Inside a tracked vehicle's hull, M20 cap screws pull the wheel axles against the side plates. Something must carry each screw's head across the opening in the plate.

- At eight places the opening is a round hole of 40 mm. The axle's end stops 2 mm short of the inner face.
- At four places it is a slot 22 mm wide, and two screws stand 70 mm apart in line.
- The screw's head is 30 mm across.
- Clamping force needed: 30 kN. It keeps the axle's flange seated when half the vehicle rests on one wheel.
- Dry to damp, with road dust.
- One part for all twelve places: 720 a year.

The 30 mm head would drop into the 40 mm hole, so the part is a thick washer that bridges it. An outside diameter of 60 mm leaves a 10 mm seat round the hole. It also leaves 10 mm between neighbours at the 70 mm pitch, so one size serves every place.

The washer tends to dish between the rim of the head and the rim of the hole, 5 mm apart. At 30 kN the ring's moment is 30,000 × 5/2π = 23,900 N mm. Its section of 19 × 8 mm has a modulus of 203 mm³, which gives about 118 MPa. S235 plate of 8 mm carries that.

The hole is 22 mm, the normal clearance for M20. Laser cutting makes it from plate in one step. Tumbling takes the burr off the clamped faces, and zinc keeps rust away.

The model, in CadQuery:

```python
"""Axle washer."""

import cadquery as cq

CLEAR = {3: 3.4, 4: 4.5, 5: 5.5, 6: 6.6, 8: 9, 10: 11, 12: 13.5, 16: 17.5, 20: 22}
AXLE_WASHER = (60, 8)


def washer(d, t, m):
    return cq.Workplane("XY").circle(d / 2).circle(CLEAR[m] / 2).extrude(t)


result = washer(*AXLE_WASHER, 20)
```
